Needed: a mount for a stepper motor and the belt idler beside it, on a carriage's sheet base.

Datum: x = 0 at the motor's mounting face, its shaft toward −x; y from the carriage's front; z from the base's underside, base top at 1.52.

- NEMA 17 motor (22 pilot, M3 on 31 pitch), axis at y 64.0, z 29.5. It must slide 2 mm toward the idler and 1 mm away.
- Idler on an M4 flush stud at y 98.9, z 44.2. Belts pull it with 47 N at x −20 and 20 N at x −10; it may lean 0.5 degrees.
- M3 base studs at x 16, y 16 and 90. The whole mount slides 3 mm along y for the second belt.
- Keep clear: 12 mm round a turning shaft at y 26, z 34; a 9.5 mm shaft at y 104, z 16; leads that cross x 0 at y 87 to 96, z 3 to 13, and then rise over the rear stud.
- 1,000 a year, indoors.

The idler hangs off one side of the mount, so stiffness decides the sheet, not strength. I take 2.66 mm DC01, laser cut, bent and zinc plated. Stiffness goes with thickness cubed, and I estimate a lean of 0.3 degrees, to be tested.

The foot turns under the motor, and a lip along the top stiffens the wall's free edge. In front the wall drops to between z 12 and 18, so the turning shaft passes over it. At the rear its lower edge climbs from z 22 to 34, leaving a way for the leads and the second shaft.

The adjustments are all slots. The pilot's is 22.2 × 25.2 mm and those at the motor's four holes are 3.4 × 6.4, lying along the line from motor to idler and centred 0.5 mm toward the idler to give 2 in and 1 out. The foot's slots are 3.4 × 6.4 along y. The idler's stud has a plain 4 mm hole.

The part in CadQuery (millimetres):

```python
"""Swing bracket. x = 0 is the motor's face. The wall's foot ends short, to let the leads pass in front of the cross shaft."""

from math import cos, pi, radians, sin, sqrt
import cadquery as cq

T = 1.52  # all sheet pieces but the motor brackets
DRIVE_T = 2.66  # the motor brackets, which hold the overhung idlers square against the belts' pull
BEND_R = 1.5
DECK = T  # top of the base
DRIVE_OUT = BEND_R + DRIVE_T
DRIVE_WALL_FOOT = DECK + DRIVE_OUT
M3_CLEAR = 3.4
MOTOR_IN, MOTOR_OUT, BRACKET_SLOT = 2, 1, 3  # a motor slides to slacken and tension its belt, and its bracket for the second belt
T2_5 = dict(pitch=2.5, cord=0.25, back=0.7, tooth=(1.56, 1, 0.7, 0), groove=(1.65, 0.9, 0.9, 0))  # T2.5: motor belts and head belts
GT_3 = dict(pitch=3, cord=0.38, back=1.26, tooth=(1.95, 1.6, 1.14, 0.64), groove=(2, 1.65, 1.14, 0.64))  # 3GT: arm belt and cross belt
MOTOR_TEETH = 16
IDLER_BIG = 48
IDLER_SMALL = 17
ARM_TEETH = 47
SWING_FIRST = 160
SWING_SECOND = 246


def centres(length, teeth, other_teeth, form=T2_5):
    """Distance between two wheels under a belt of that length."""
    free = length - (teeth + other_teeth) * form["pitch"] / 2
    step = (teeth - other_teeth) * form["pitch"] / pi
    return (free + sqrt(free ** 2 - 2 * step ** 2)) / 4


def polar(start, length, angle):
    return start[0] + length * cos(radians(angle)), start[1] + length * sin(radians(angle))


ARM_AXIS = (26, 34)
SWING_IDLER_ANGLE, SWING_MOTOR_ANGLE = 8, 203
SWING_IDLER = polar(ARM_AXIS, centres(SWING_SECOND, ARM_TEETH, IDLER_SMALL, GT_3), SWING_IDLER_ANGLE)
SWING_MOTOR = polar(SWING_IDLER, centres(SWING_FIRST, IDLER_BIG, MOTOR_TEETH), SWING_MOTOR_ANGLE)
SWING_TOP, SWING_STUDS = 66, [(16, 16), (16, 90)]  # a socket reaches the front nut past the arm shaft
NEMA_17 = dict(frame=42, pitch=31, hole=3, pilot=22, shaft=5, shaft_length=20, lengths=(12, 16, 11), corner=7.5, ties=31)  # tapped M3


def sheet(workplane, thick, *corners):
    """A plate through (x, y) corners; a third number rounds that corner."""
    plate = workplane.polyline([corner[:2] for corner in corners]).close().extrude(thick)
    for corner in corners:
        if len(corner) == 3:
            middle = workplane.plane.toWorldCoords((corner[0], corner[1], thick / 2))
            plate = plate.edges(cq.selectors.NearestToPointSelector(middle.toTuple())).fillet(corner[2])
    return plate


def fold(start, end, first, second, thick=DRIVE_T):
    """A right-angle bend along the outside corner from start to end, whose legs leave toward first and second."""
    start, end = cq.Vector(*start), cq.Vector(*end)
    out = BEND_R + thick
    plane = cq.Plane(start + (first + second) * out, first * -1, first.cross(second))
    return (
        cq.Workplane(plane)
        .moveTo(out, 0)
        .threePointArc(polar((0, 0), out, 45), (0, out))
        .lineTo(0, BEND_R)
        .threePointArc(polar((0, 0), BEND_R, 45), (BEND_R, 0))
        .close()
        .extrude((end - start).dot(plane.zDir))
    )


def setting_slot(plate, places, width, angle, travel):
    return plate.pushPoints(places).slot2D(width + travel, width, angle).cutThruAll()


def motor_slots(plate, motor, centre, angle, screw):
    """Slots for a motor's pilot and screws; angle leads from its idler to the motor."""
    middle = polar(centre, (MOTOR_OUT - MOTOR_IN) / 2, angle)
    for places, width in (([middle], motor["pilot"] + 0.2), (motor_holes(motor, middle), screw)):
        plate = setting_slot(plate, places, width, angle, MOTOR_IN + MOTOR_OUT)
    return plate


def motor_holes(motor, centre=(0, 0)):
    return [(centre[0] + a * motor["pitch"] / 2, centre[1] + b * motor["pitch"] / 2) for a in (-1, 1) for b in (-1, 1)]


X = cq.Vector(1, 0, 0)
Z = cq.Vector(0, 0, 1)

front, wall_rear, rear, back, top_front, foot, lip = 10, 85.5, 96, 107, 66, 27, 8

wall = sheet(
    cq.Workplane("YZ"), -DRIVE_T,
    (front, DRIVE_WALL_FOOT), (wall_rear, DRIVE_WALL_FOOT), (wall_rear, 22, 5), (back, 34, 3), (back, SWING_TOP - DRIVE_OUT), (top_front, SWING_TOP - DRIVE_OUT),
    (56, 52, 3), (41, 52, 3), (41, 18, 3), (front, 12, 3),
)
wall = motor_slots(wall, NEMA_17, SWING_MOTOR, SWING_MOTOR_ANGLE, M3_CLEAR)  # NEMA 17 face
wall = wall.pushPoints([SWING_IDLER]).circle(4 / 2).cutThruAll()

base = sheet(
    cq.Workplane("XY", origin=(0, 0, DECK)), DRIVE_T,
    (BEND_R, front), (foot, front, 3), (foot, rear, 3), (BEND_R + 8, rear, 3), (BEND_R + 2, wall_rear), (BEND_R, wall_rear),
)
base = setting_slot(base, SWING_STUDS, M3_CLEAR, 90, BRACKET_SLOT)

top = sheet(
    cq.Workplane("XY", origin=(0, 0, SWING_TOP)), -DRIVE_T,
    (BEND_R, top_front), (lip, top_front, 2), (lip, back, 2), (BEND_R, back),
)

result = (
    wall
    .union(fold((-DRIVE_T, front, DECK), (-DRIVE_T, wall_rear, DECK), X, Z))
    .union(base)
    .union(fold((-DRIVE_T, top_front, SWING_TOP), (-DRIVE_T, back, SWING_TOP), X, Z * -1))
    .union(top)
)
```
